The left front wheel of our radio-controlled car needs a steering knuckle. Coordinates start on the ground under the axle's middle: x left, y rearward, z up.

It turns about a vertical axis at x 65, y 0, between jaws at z 21.2 and 44.8, on two shoulder screws with M3 × 4 threads. The stub axle lies along x at z 33 in two 5 × 11 × 4 mm bearings. Its 12 mm joint cup ends at x 71.5, and the wheel's hexagon starts at x 81. The rim's bore is 45 mm and its inner face is at x 69; grit should stay out of it.

The tie rod's ball sits on a face at x 62, y 23, z 46, and can push with 60 N along x. A 3 mm thread-forming screw holds it from above and enters the knuckle by 7 mm. A fixed stop block spans 150° to 174° from +x, radius 10 to 16, z 39.8 to 44.8; meet it at 31.1° left and 23.5° right.

A landing puts 63 N upward at x 83. Quantity: 60 a year.

Between cup and hexagon there are only 9.5 mm for two 4 mm bearings. They sit at x 72 and 76.8, either side of a 0.8 mm lip. A landing then loads the outer one with 63 × 9 / 4.8 = 118 N.

PA12, powder-printed, suits a body with forces in every direction. The seats stand upright in the build and are reamed afterwards.

The barrel is 17.5 mm across round the cup's 13.2 mm bore, so its wall is about 2 mm. A 42 mm disc, 1.6 mm thick, stands inside the rim with 1.5 mm to spare all round and keeps most grit out.

The steering arm is 11 mm deep and about 9 mm wide where it leaves the barrel. There 60 N × 14 mm gives roughly 6 MPa. A short post lifts the ball's seat to z 46.

Two lugs reach 13.5 mm from the kingpin and meet the stop block at the two angles. Heat-set inserts take the kingpin threads, because those screws come out for service.

The part in FreeCAD (millimetres):

```python
"""Left knuckle."""

import math
import FreeCAD as App
import Part
from FreeCAD import Vector

TYRE_D = 66
AXLE_Z = TYRE_D / 2
PLAY = 0.3  # between printed faces that move on each other
END_PLAY = 0.2
PILOT = 2.4  # for 3 mm thread-forming screws
PILOT_DEEP = 10
INSERT = (4, 4)  # M3 heat-set insert: hole, length
LEAD_IN = 0.4
MR115 = (5, 11, 4, 6.9)
SEAT_LIP = 9.2  # touches the outer ring only
KINGPIN_X = 65
KNUCKLE_HALF = 11.5
KINGPIN_BOSS = 9
SHIELD = (42, 8.5, 1.6)  # diameter, distance from the kingpin, thickness
LOCK_STOP = ((10, 16), (150, 174), 5)  # block under the carrier's upper jaw: radii and bearings from the kingpin, height
LOCK_LUG_R = 13.5  # the knuckle's two lugs, which meet that block
LOCK = (31.1, 23.5)  # degrees to the stop, as the inner and as the outer wheel of a turn
CUP_D = 12
HUB_BEARINGS = (7, 11.8)
HUB_END = HUB_BEARINGS[1] + MR115[2]
COVER_TOP = 65
STEER_BALL = (62, 23)
STEER_ARM_ROOT = (66.3, 4, 5)  # x, y, radius
STEER_ARM_H = 11
CRANK_Z = (39, 46, COVER_TOP - END_PLAY)  # heights on the steering bellcranks: underside, top of their arms, top of their hubs; the ball's seat is level with the second
X = Vector(1, 0, 0)
Z = Vector(0, 0, 1)


def boss(start, way, d, length):
    """A cylinder from a point along a direction."""
    return Part.makeCylinder(d / 2, length, Vector(*start), way)


def hole(start, way, d, depth, mouth=0):
    """A hole, with a 90 degree countersink or lead-in that is `mouth` across."""
    tools = [boss(start, way, d, depth)]
    if mouth:
        tools.append(Part.makeCone(mouth / 2, d / 2, (mouth - d) / 2, Vector(*start), way))
    return tools


def outline(points):
    """A polygon."""
    return Part.Face(Part.makePolygon(points + points[:1]))


def lever(z, start, end):
    """Two eyes (x, y, radius) joined by their tangents."""
    (x0, y0, r0), (x1, y1, r1) = start, end
    along, open_by = math.atan2(y1 - y0, x1 - x0), math.acos((r0 - r1) / math.hypot(x1 - x0, y1 - y0))

    def rim(x, y, r, a):
        return Vector(x + r * math.cos(along + a), y + r * math.sin(along + a), z)

    a0, a1 = rim(x0, y0, r0, open_by), rim(x0, y0, r0, -open_by)
    b0, b1 = rim(x1, y1, r1, -open_by), rim(x1, y1, r1, open_by)
    edges = [
        Part.Arc(a0, rim(x0, y0, r0, math.pi), a1).toShape(),
        Part.LineSegment(a1, b0).toShape(),
        Part.Arc(b0, rim(x1, y1, r1, 0), b1).toShape(),
        Part.LineSegment(b1, a0).toShape(),
    ]
    return Part.Face(Part.Wire(edges))


def stepped(start, way, steps):
    """The cutters of a stepped bore: (diameter, from, to) along a direction."""
    return [boss(Vector(*start) + way * a, way, d, b - a) for d, a, b in steps]


def polar(radius, degrees, x=0, z=0):
    return Vector(x + radius * math.cos(math.radians(degrees)), radius * math.sin(math.radians(degrees)), z)


def hub_bore():
    """The room for the stub axle's cup, and the seats of its two bearings."""
    first, second = HUB_BEARINGS
    tools = stepped((KINGPIN_X, 0, AXLE_Z), X, [(CUP_D + 1.2, -12, first - 0.2), (SEAT_LIP, 0, HUB_END), (MR115[1], 0, first + MR115[2])])
    return tools + hole((KINGPIN_X + HUB_END, 0, AXLE_Z), -X, MR115[1], MR115[2], MR115[1] + 2 * LEAD_IN)


def hub_barrel():
    return [
        boss((KINGPIN_X - 4, 0, AXLE_Z), X, 17.5, SHIELD[1] + 4),
        boss((KINGPIN_X, 0, AXLE_Z), X, 15.5, HUB_END),
        boss((KINGPIN_X + SHIELD[1], 0, AXLE_Z), X, SHIELD[0], SHIELD[2]),  # keeps grit out of the rim
    ]


low, high = AXLE_Z - KNUCKLE_HALF, AXLE_Z + KNUCKLE_HALF
solids = hub_barrel()
solids.append(boss((KINGPIN_X, 0, low), Z, KINGPIN_BOSS, high - low))
solids.append(lever(high - STEER_ARM_H, STEER_ARM_ROOT, (*STEER_BALL, 3.2)).extrude(Z * STEER_ARM_H))
solids.append(boss((*STEER_BALL, high - STEER_ARM_H), Z, 7.6, CRANK_Z[1] - high + STEER_ARM_H))
(near, _), bearings, drop = LOCK_STOP
root = KINGPIN_BOSS / 2 - 0.1
for bearing, lock, way in zip(bearings, LOCK, (-1, 1)):  # lock stops
    corners = ((root, -55), (near - 0.7, 0), (LOCK_LUG_R, 0), (LOCK_LUG_R, 18), (root, 95))
    lug = outline([polar(r, bearing + way * (lock + a), KINGPIN_X, high) for r, a in corners])
    solids.append(lug.extrude(Z * -(drop - 2 * PLAY)))
knuckle = solids[0].multiFuse(solids[1:]).removeSplitter()

cuts = hub_bore()
for z, way in ((low, Z), (high, -Z)):
    cuts += hole((KINGPIN_X, 0, z), way, INSERT[0], KNUCKLE_HALF)
cuts += hole((*STEER_BALL, CRANK_Z[1]), -Z, PILOT, PILOT_DEEP)
for tool in cuts:
    knuckle = knuckle.cut(tool)

result = knuckle.removeSplitter()
Part.show(result)
```
